A gloved thumb presses this button to free the left handle's length lock on hedge shears. With the lock pin's axis on the tube's axis as datum, x forward and z up, it turns on a 3 mm grooved pin at x = -22.5, z = 16.8, whose ridges stand up to 0.15 mm proud. At x = 0 and the same height, a 2 mm link pin, 22 mm long, carries the lock pin, which must rise at least 2.5 mm. A spring 7 mm in diameter, of 0.8 mm wire, stands at x = -39 from z = 12 and is 7.8 mm long when fitted. The housing's pocket is 22.5 mm wide and runs from x = -51.5, with a round end, to 6.5, with an end slanted 14 degrees, whose outer side (+y) lies further back. Its floor is at z = 13.7 and its rim at 20.5. Thumb force is under 20 N, outdoors. Annual quantity: 100,000.

The button rocks: the thumb goes down at the rear and the lock pin comes up at the front. The front of its underside rests on the pocket's floor. The rear is cut away so that it meets the floor after 8 degrees, which lifts the link pin 22.5 x tan 8° = 3.2 mm. The floor thus stops both ends of the swing.

The pivot hole is 3.3 mm, clear of the grooved pin's ridges. The link pin runs in a 2.8 x 2.2 mm slot, because the slot moves on an arc while the link pin goes straight up with the lock pin.

It is an open shell in red PA6-GF30, with a 1.7 mm top and 2.5 mm side walls where the pins pass. Side pins in the mould form the holes. A ring-shaped spigot, 5 mm across, keeps the spring in place. The top stands 1 mm above the rim, and three 0.5 mm ribs at the rear give a glove some hold.

The part in CadQuery (millimetres):

```python
"""Left rocker."""

import cadquery as cq
from math import cos, radians, sin, tan

play = 0.2
tube_h = 20
outer = 2
slant = 14  # of the ends of housing, rocker and grip
floor_z = 13.7
rocker_w = 21.5
rocker_front = 6
rocker_rear = -51
rocker_z = 21.5
rocker_wall = 1.7
rocker_side = 2.5  # the walls that carry the pins
rib_x, rib_pitch, ribs = -44, 4, 3
cross_x = -22.5
cross_z = 16.8
cross_d = 3
cross_hole = cross_d + 0.3  # in the rocker, clear of the grooved pin's ridges
rock = 8
link_d = 2
spring_x, spring_d, spring_wire = -39, 7, 0.8
spring_z = tube_h / 2 + outer
spring_l = rocker_z - rocker_wall - spring_z


def slanted(x, y, angle, offset=0.0):
    """The point at y on a line across the handle that faces forward, turned outward by angle."""
    return x + (offset - y * sin(radians(angle))) / cos(radians(angle)), y


def rocker_plan(grow=0.0):
    half = rocker_w / 2 + grow
    rear_x = rocker_rear + rocker_w / 2  # centre of the round end
    outline = (
        cq.Workplane("XY")
        .moveTo(*slanted(rocker_front, -half, slant, grow))
        .lineTo(*slanted(rocker_front, half, slant, grow))
        .lineTo(rear_x, half)
        .threePointArc((rocker_rear - grow, 0), (rear_x, -half))
        .close()
    )
    return cq.Sketch().face(outline.val()).vertices("not <X").fillet(max(1.2 + grow, 0.5))


def rocker_underside():
    """All that lies under the rocker's rim: the front rests on the housing's floor, and the rear meets it when pressed"""
    lift, far = (cross_x - rocker_rear) * sin(radians(rock)), 100
    return (
        cq.Workplane("XZ")
        .polyline([(-far, -far), (far, -far), (far, floor_z), (0, floor_z), (cross_x, floor_z + play),
                   (rocker_rear, floor_z + lift), (-far, floor_z + lift)])
        .close()
        .extrude(far, both=True)
    )


def rocker_room():
    """The rocker's hollow, with a spigot for the spring"""
    between_sides = (
        cq.Workplane("XY", origin=(0, 0, spring_z))
        .rect(-2 * rocker_rear, rocker_w - 2 * rocker_side)
        .extrude(spring_l, taper=1)
    )
    room = (
        cq.Workplane("XY", origin=(0, 0, spring_z))
        .placeSketch(rocker_plan(-rocker_wall))
        .extrude(spring_l, taper=1)
        .intersect(between_sides)
        .faces(">Z").edges().fillet(0.3)
    )
    spigot_r = spring_d / 2 - spring_wire - play
    draft = 1.5 * tan(radians(3))
    spigot = (
        cq.Workplane("XZ", origin=(spring_x, 0, spring_z + spring_l))
        .polyline([(spigot_r - 1.1, 0), (spigot_r, 0),
                   (spigot_r - draft, -1.5), (spigot_r - 1.1 + draft, -1.5)])
        .close()
        .revolve(360, (0, 0, 0), (0, 1, 0))
    )
    return room.cut(spigot)


def rocker_holes():
    cross = (
        cq.Workplane("XZ")
        .center(cross_x, cross_z)
        .circle(cross_hole / 2)
        .extrude(rocker_w, both=True)
    )
    link = (
        cq.Workplane("XZ")
        .center(0, cross_z)
        .slot2D(link_d + 4 * play, link_d + play)
        .extrude(rocker_w, both=True)
    )
    return cross.union(link)


rocker = (
    cq.Workplane("XY", origin=(0, 0, spring_z))
    .placeSketch(rocker_plan())
    .extrude(rocker_z - spring_z, taper=1)
    .faces(">Z").edges().fillet(0.8)
)

rib_area = (
    cq.Workplane("XY", origin=(0, 0, rocker_z))
    .placeSketch(rocker_plan(-2))
    .extrude(0.5, taper=30)
)
grip_ribs = (
    cq.Workplane("XY", origin=(0, 0, rocker_z))
    .pushPoints([(rib_x + k * rib_pitch, 0) for k in range(ribs)])
    .rect(1.6, rocker_w)
    .extrude(0.5, taper=30)
    .intersect(rib_area)
)

result = (
    rocker.union(grip_ribs)
    .cut(rocker_room())
    .cut(rocker_underside())
    .cut(rocker_holes())
)
```
